- Floor of a rolling mist stand: it ties the frame together and carries pole, tank and supply. Datum: pole axis, top face z = 0, +x forward.
- Frame: 16 mm steel tube, centre line at z = -8: legs at y = ±92 from x = -71, joined by a half circle round x = 206.
- Pole: four M6 bolts from below, on a 60 mm square round the datum; up to 25 N·m.
- Cover rests, M4 screws from below: (19.5, ±63.5), (266.8, ±32.4).
- M4 screws from above: housing (-42, ±49), (2, ±49); supply (40, ±61), (60, ±67); tray stops (207, ±67).
- Tank tray: a peg of 24 mm, 3.5 deep, at (100, 0); 55 N of water and can.
- Water leaking down the pole must run out.
- The stand is top-heavy, so mass here is welcome.
- 300 a year, indoors.

Weight is useful here, so the plate is 4 mm S235 steel, about 1.9 kg. That also gives the M4 screws from above nearly six turns of thread without nuts.

It is laser-cut, with one fold. Its half-width of 85.1 mm brings the lower edge against the tube while its top lies level with the tube's. The groove left above takes the weld.

Between the tube's open ends the rear edge would be free, so it is folded down by 16 mm, the tube's own depth. This apron stiffens the edge and closes the frame. It is 167.6 mm wide, 0.2 mm clear of each leg.

The M6 bolts get 6.6 mm holes and the rests' screws 4.5. The tray's peg has a hole of 24.6 mm, and at 3.5 mm deep it stays within the plate. A 12 mm hole on the pole's axis drains a leak.

CAD program (FreeCAD, mm):

```python
"""Base plate."""

import FreeCAD as App
import Part
from FreeCAD import Vector
from math import cos, radians, sin, sqrt

CLEAR = {3: 3.4, 4: 4.5, 6: 6.6}  # clearance holes by thread, ISO 273 medium
PILOT_PLAY = 0.2  # between the apron and each leg of the tube
BASE_L, BASE_W = 380, 200
BASE_REAR = -74
BOW_X = BASE_REAR + BASE_L - BASE_W / 2  # centre of the half-round front
RIM_D = 16
RIM_R = (BASE_W - RIM_D) / 2
PLATE_T = 4
PLATE_HALF = RIM_R - sqrt((RIM_D / 2) ** 2 - (RIM_D / 2 - PLATE_T) ** 2)  # the plate lies flush between the rim's legs
APRON_HALF = RIM_R - RIM_D / 2 - PILOT_PLAY  # the plate's rear edge is folded down between them
BASE_DRAIN_D = 12  # lets a leak in the pole run out
FLANGE_PITCH = 60
FOOT_SCREW_X = (-42, 2)
FOOT_SCREW_Y = 49
CHASSIS_SCREW_AT = ((40, 61), (60, 67))
TANK_X = 160
PEG_X = -60
PEG_D = 24
PEG_PLAY = 0.3
TRAY_STOPS = [(207, side * 67) for side in (-1, 1)]
COVER_REAR, COVER_HALF, COVER_CREASE, COVER_NOSE = 5, 78, 225, 290
COVER_LEDGE = 10
REST_PIN_D = 8
REST_PLAY = 0.5
REST_ANGLE = 30


def polar(r, degrees, centre=(0, 0)):
    return (centre[0] + r * cos(radians(degrees)), centre[1] + r * sin(radians(degrees)))


def grid(x, y, centre=(0, 0)):
    """The four corners of a rectangle."""
    return [(centre[0] + i * x / 2, centre[1] + j * y / 2) for i in (-1, 1) for j in (-1, 1)]


def bow_radius(half, bow):
    return (half**2 + bow**2) / (2 * bow)


def rest_places():
    """The cover's rests stand in the rear corners of its opening and on its nose."""
    inset = COVER_LEDGE + REST_PIN_D / 2 + REST_PLAY
    r = bow_radius(COVER_HALF, COVER_NOSE - COVER_CREASE)
    return [p for side in (-1, 1) for p in ((COVER_REAR + inset, side * (COVER_HALF - inset)), polar(r - inset, side * REST_ANGLE, (COVER_NOSE - r, 0)))]


FOOT_SCREWS = [(x, side * FOOT_SCREW_Y) for x in FOOT_SCREW_X for side in (-1, 1)]
CHASSIS_SCREWS = [(x, side * y) for x, y in CHASSIS_SCREW_AT for side in (-1, 1)]
BASE_THREADS = FOOT_SCREWS + CHASSIS_SCREWS + TRAY_STOPS

bend_x = BASE_REAR + 2 * PLATE_T
rear_x = bend_x + PLATE_T

# flat plate with its half-round front
rear_right = Vector(rear_x, -PLATE_HALF, -PLATE_T)
front_right = Vector(BOW_X, -PLATE_HALF, -PLATE_T)
nose = Vector(BOW_X + PLATE_HALF, 0, -PLATE_T)
front_left = Vector(BOW_X, PLATE_HALF, -PLATE_T)
rear_left = Vector(rear_x, PLATE_HALF, -PLATE_T)
outline = Part.Wire([
    Part.makeLine(rear_right, front_right),
    Part.Arc(front_right, nose, front_left).toShape(),
    Part.makeLine(front_left, rear_left),
    Part.makeLine(rear_left, rear_right),
])
plate = Part.Face(outline).extrude(Vector(0, 0, PLATE_T))


# apron with its bend, drawn from the side
def side_point(x, z):
    return Vector(x, -APRON_HALF, z)


bend_z = -2 * PLATE_T
outer_top = side_point(bend_x, 0)
outer_mid = side_point(*polar(2 * PLATE_T, 135, (bend_x, bend_z)))
outer_low = side_point(BASE_REAR, bend_z)
inner_low = side_point(BASE_REAR + PLATE_T, bend_z)
inner_mid = side_point(*polar(PLATE_T, 135, (bend_x, bend_z)))
inner_top = side_point(bend_x, -PLATE_T)
profile = Part.Wire([
    Part.makeLine(side_point(rear_x, 0), outer_top),
    Part.Arc(outer_top, outer_mid, outer_low).toShape(),
    Part.makePolygon([outer_low, side_point(BASE_REAR, -RIM_D), side_point(BASE_REAR + PLATE_T, -RIM_D), inner_low]),
    Part.Arc(inner_low, inner_mid, inner_top).toShape(),
    Part.makePolygon([inner_top, side_point(rear_x, -PLATE_T), side_point(rear_x, 0)]),
])
apron = Part.Face(profile).extrude(Vector(0, 2 * APRON_HALF, 0))
plate = plate.fuse(apron).removeSplitter()

holes = []
for places, d in (
    ([(0, 0)], BASE_DRAIN_D),
    ([(TANK_X + PEG_X, 0)], PEG_D + 2 * PEG_PLAY),
    (grid(FLANGE_PITCH, FLANGE_PITCH), CLEAR[6]),
    (rest_places(), CLEAR[4]),
    (BASE_THREADS, 4),  # M4
):
    for x, y in places:
        holes.append(Part.makeCylinder(d / 2, 3 * PLATE_T, Vector(x, y, -2 * PLATE_T)))

result = plate.cut(holes)
Part.show(result)
```
